A welded track frame takes a sliding fork that carries the idler. Between each frame plate and the fork's cheek there is a gap of nominally 2 mm, but welding moves it anywhere from 0.5 to 3.5. We need something to fill it, so that the clamp screws do not bend the cheek.

Measure from the front clamp screw. Both screws are M10 and go through the gap into the frame plate; the second is 60 mm behind the first. A guide lies 22 mm below the screws' line and the frame's top 22 mm above it. The frame plate begins 32 mm ahead of the front screw, and the cheek's tail ends 30 mm behind the rear one. The cheek slides fore and aft when the track is tensioned; the filler must stay put.

Under water, with grit. 160 places a year.

The gap varies from frame to frame, so the filler is a flat shim picked by thickness at assembly; the nominal one is 2 mm. Stainless 304 is chosen because a bare thin sheet would rust away in this joint, and paint would be crushed under the screws and upset the thickness.

The shim is 100 × 42. It reaches 20 mm beyond each screw, so the cheek is backed well round both clamping points. It stands on the guide and leaves 2 mm under the frame's top, so it goes in without force. Both screws pass through it, which keeps it in place while the cheek slides.

The holes are 13 mm for M10 screws, so a stray thread position does not matter. The corners have a radius of 4. It is laser cut, then tumbled: a burr would hold the faces apart and spoil the fit.

The model, in CadQuery:

```python
"""Fork shim. x runs to the rear and y up; the front clamp screw is at (48, 143), not at the origin."""

import cadquery as cq

FRAME_TOP = 165
SHIM_T = 2  # nominal: the frames stay as welded, the fork goes in with this play on each side, and shims of 0.5 to 3.5 are picked to fill it
FORK_PLAY = 1
FORK_TAIL_ZS = (122, FRAME_TOP - FORK_PLAY)
GUIDE_TOP = FORK_TAIL_ZS[0] - FORK_PLAY
FORK_SLOT_WIDTH = 13
FORK_SHIM_END = 20
FORK_SCREWS = [(48, 143), (108, 143)]

(front, z), (rear, _) = FORK_SCREWS

length = rear - front + 2 * FORK_SHIM_END
height = 2 * (z - GUIDE_TOP - FORK_PLAY)

screw_holes = cq.Workplane("XY").pushPoints(FORK_SCREWS).circle(FORK_SLOT_WIDTH / 2).extrude(SHIM_T)

result = (
    cq.Workplane("XY", origin=(front - FORK_SHIM_END, GUIDE_TOP, 0))
    .box(length, height, SHIM_T, centered=False)
    .edges("|Z")
    .fillet(4)
    .cut(screw_holes)
)
```
